- The travelling nut of a hand-cranked scissor jack. It must not turn, and it pulls two side links.
- Datum: screw axis, at the middle of the nut.
- Screw: Tr12 x 2, right-hand, greased.
- Links: 4 mm plates with inner faces 9.4 mm to each side of the axis. Each has a 20.3 mm round hole with two flats 18.3 mm apart, parallel to the screw. They are to be joined to the nut for good.
- Arm walls slide past 14.7 mm to each side.
- Above and below, the arms fold to within 18 mm of the axis.
- Pull: up to 17.9 kN while lifting, some 50 times in all, and 18 Nm of torque.
- The screw's point must enter easily at assembly.
- 300,000 a year.

Thread length and a firm hold in the links settle this piece. The body is a block 28 mm long, 18 mm high and 18.8 mm wide, which fills the gap between the links. It holds 14 turns. Without the countersunk mouths about 12.5 bear fully: 17.9 kN / (π x 11 x 1 x 12.5) = 41 MPa. That is high for steady service. For 50 greased lifts I accept it, subject to a test.

On each side a 20 mm tenon with 18 mm flats passes through the link. The flats take the torque and the round ends take the pull. The tenon is peened to a 23 mm head, 1 mm thick and bevelled, which leaves 0.3 mm to the arm wall.

Peening asks for soft metal, so I choose cold-heading steel C10C. Block and tenons are cold formed in one piece, then drilled, countersunk to 13 mm at both ends for the screw's point, and tapped. Phosphate holds the grease.

CAD program (FreeCAD, mm):

```python
"""Nut, lying on its side: the screw runs along X, the tenons point along Z to the links, and Y is the height."""

import FreeCAD as App
import Part
from FreeCAD import Vector

T = 2
SIDE_PLAY = 0.3  # between walls that turn on each other
LOWER_EAR = 19
UPPER_HALF = LOWER_EAR - T - SIDE_PLAY
SCREW_D = 12
LINK_T = 4
NUT_LENGTH, NUT_H, NUT_R = 28, 18, 4
TENON_D, PEEN_D, PEEN_T = 20, 23, 1
NUT_MOUTH = 13
NUT_Y = UPPER_HALF - T - SIDE_PLAY - PEEN_T - LINK_T


def nut_section(peened):
    """The body between the links, and a tenon through each, peened or as formed. The heads are bevelled, so that the upper arm folds over them."""
    r, grip = TENON_D / 2, NUT_Y + LINK_T
    end = [(r, grip), (PEEN_D / 2, grip), (PEEN_D / 2 - PEEN_T, grip + PEEN_T)] if peened else [(r, grip + PEEN_T * PEEN_D / TENON_D)]
    half = [((NUT_LENGTH + NUT_R) / 2, NUT_Y), (r, NUT_Y), *end, (0, end[-1][1])]
    points = [Vector(0, y, -z) for y, z in half[::-1]] + [Vector(0, y, z) for y, z in half]
    return Part.Face(Part.makePolygon(points + points[:1]))


peened = True
threaded = True

pin = nut_section(peened).revolve(Vector(0, 0, 0), Vector(0, 0, 1), 360)
blank = Part.makeBox(NUT_LENGTH, NUT_H, 2 * UPPER_HALF, Vector(-NUT_LENGTH / 2, -NUT_H / 2, -UPPER_HALF))
upright = [e for e in blank.Edges if abs(e.tangentAt(e.FirstParameter).z) > 0.9]
blank = blank.makeFillet(NUT_R, upright)
nut = pin.common(blank)
if threaded:
    nut = nut.cut(Part.makeCylinder(SCREW_D / 2, NUT_LENGTH + 2, Vector(-NUT_LENGTH / 2 - 1, 0, 0), Vector(1, 0, 0)))
    for way in (1, -1):
        # 90 degree countersink, as deep as its radius
        nut = nut.cut(
            Part.makeCone(NUT_MOUTH / 2, 0, NUT_MOUTH / 2, Vector(way * NUT_LENGTH / 2, 0, 0), Vector(-way, 0, 0))
        )

result = nut.removeSplitter()
Part.show(result)
```
